This end fitting connects the thin bellows of a vacuum hose to a KF40 port. Distances run back from the sealing face.

- KF40 end: rim 55 mm across and 3 mm thick at its edge, 15 degree back; recess 41.2 mm across, 2.5 mm deep; behind that a neck of at most 44.5 mm, to at least 8 mm.
- Bellows: 0.15 mm stainless 304. Its end cuff is 52 mm outside, with the edge turned in to 50 mm, and rests at 25 mm. Nothing may surround it beyond 28 mm.
- Clear bore at least 35 mm; nothing wider than the rim.
- A clamp that slips back along the neck must not strike the bellows.
- The joint is helium-tight, with no pocket open to the vacuum.
- Load: 260 N along the axis, plus rocking as the hose bends.
- Bakeout at 150 °C.
- At most 120 g.
- 6,000 a year.

The joint decides the back half. An outside weld would leave a lap open to the vacuum, so I weld from the bore, in matching 304.

The cuff sits in a 52.1 mm socket, its edge on a 0.4 mm lip. A groove in front keeps the heat in the lip, so that it melts with the foil. The lip stands out 0.5 mm, so 260 N bends its root with 6 × 260 × 0.5 / (π × 51 × 0.4²) = 30 MPa; rocking is the harder load. The bore opens from 39.6 to 41 mm, then into a 30 degree dish, so a laser reaches the lip through the mouth.

In front, the neck stays at 44.5 mm to 12.5 mm, then flares to a 54.5 mm collar that guards the 53 mm cup and the bellows. The round groove behind it saves about 17 g and brings the piece to about 108 g.

Every surface is round, so it is turned from thick-walled tube, with the whole KF40 end cut in one chucking.

CAD program (OpenSCAD, mm):

```openscad
// Flange. The sealing face lies on z = 0.

$fn = 180;

RIM_D = 55;
RIM_T = 3;
TAPER = 15;
RECESS_D = 41.2;
RECESS_DEPTH = 2.5;
NECK_D = 44.5;  // the most that the clamp takes
BORE_D = 39.6;
BORE_END = 19;  // at a step of 45 degrees
NECK_END = 12.5;
FLARE = 45;
COLLAR_D = 54.5;
COLLAR_END = 18.5;
COLLAR_R = 0.5;
WAIST_R = 0.5;
EDGE_BREAK = 0.2;
CORNER_R = 0.1;  // in recess and socket
GAP_D = 46;  // the round groove between collar and cup
CUP_D = 53;  // a socket's wall over the crests
CUP_START = 23;
CUP_R = 1;
CUP_BREAK = 0.1;
SEAT = 25;  // the cuff's turned-in edge lies on the weld lip here
SOCKET_DEPTH = 1.2;
PLAY = 0.1;
LEAD_IN = 0.4;  // at the socket's mouth
LEAD_ANGLE = 20;
LIP_T = 0.4;  // under 3 plies, so that it melts with the cuff's edge
RELIEF_D = 51;  // the groove that keeps the heat in the lip
RELIEF_W = 0.7;
THROAT_D = 41;  // the bore opens out, so that beam and eye reach the lip through the mouth
THROAT = 21.5;
DISH = 30;
CREST_D = 52;  // the crests are flat on top, not round
TURN_IN = 1;
NECK_START = RIM_T + (RIM_D - NECK_D) / 2 * tan(TAPER);
FLARE_END = NECK_END + (COLLAR_D - NECK_D) / 2 / tan(FLARE);
GAP_R = (CUP_START - COLLAR_END) / 2;
FLANGE_L = SEAT + SOCKET_DEPTH;
SOCKET_D = CREST_D + PLAY;
MOUTH_D = SOCKET_D + 2 * LEAD_IN * tan(LEAD_ANGLE);
LIP_D = CREST_D - 2 * TURN_IN;
STEP_END = BORE_END + (THROAT_D - BORE_D) / 2;
DISH_END = THROAT + (LIP_D - THROAT_D) / 2 * tan(DISH);

// Corners are [x, y] if sharp, [x, y, radius] if round,
// and [x, y, size, 1] for a chamfer on a square corner.
section = [
    // recess
    [BORE_D / 2, RECESS_DEPTH, EDGE_BREAK, 1],
    [RECESS_D / 2, RECESS_DEPTH, CORNER_R],
    [RECESS_D / 2, 0, EDGE_BREAK, 1],
    // rim
    [RIM_D / 2, 0, EDGE_BREAK, 1],
    [RIM_D / 2, RIM_T, EDGE_BREAK],
    // neck
    [NECK_D / 2, NECK_START, WAIST_R],
    [NECK_D / 2, NECK_END, WAIST_R],
    // collar
    [COLLAR_D / 2, FLARE_END],
    [COLLAR_D / 2, COLLAR_END, COLLAR_R],
    // gap
    for (a = [270 : -5 : 90])
        [GAP_D / 2 + GAP_R + GAP_R * cos(a), COLLAR_END + GAP_R + GAP_R * sin(a)],
    // cup
    [CUP_D / 2, CUP_START, CUP_R],
    [CUP_D / 2, FLANGE_L, CUP_BREAK, 1],
    // socket
    [MOUTH_D / 2, FLANGE_L],
    [SOCKET_D / 2, FLANGE_L - LEAD_IN],
    [SOCKET_D / 2, SEAT, CORNER_R],
    [LIP_D / 2, SEAT],
    // dish and throat
    [LIP_D / 2, DISH_END],
    [THROAT_D / 2, THROAT],
    [THROAT_D / 2, STEP_END],
    [BORE_D / 2, BORE_END]
];

function xy(p) = [p[0], p[1]];

// The arc of radius r, in n steps, that rounds corner p between a and b
function arc(a, p, b, r, n) =
    let (
        u = (a - p) / norm(a - p),
        v = (b - p) / norm(b - p),
        half = acos(u * v) / 2,
        centre = p + (u + v) / norm(u + v) * r / sin(half),
        from = p + u * r / tan(half) - centre,
        start = atan2(from[1], from[0]),
        sweep = (180 - 2 * half) * (cross(p - a, b - p) > 0 ? 1 : -1)
    )
    [for (i = [0 : n]) centre + r * [cos(start + sweep * i / n), sin(start + sweep * i / n)]];

function outline(corners) =
    let (count = len(corners))
    [
        for (i = [0 : count - 1])
            let (
                p = corners[i],
                a = corners[(i + count - 1) % count],
                b = corners[(i + 1) % count]
            )
            each len(p) == 2
                ? [p]
                : arc(xy(a), xy(p), xy(b), p[2], len(p) == 4 ? p[3] : 12)
    ];

module flange() {
    rotate_extrude()
        difference() {
            polygon(outline(section));
            // relief in front of the lip
            translate([0, SEAT - LIP_T - RELIEF_W])
                square([RELIEF_D / 2, RELIEF_W]);
        }
}

flange();
```
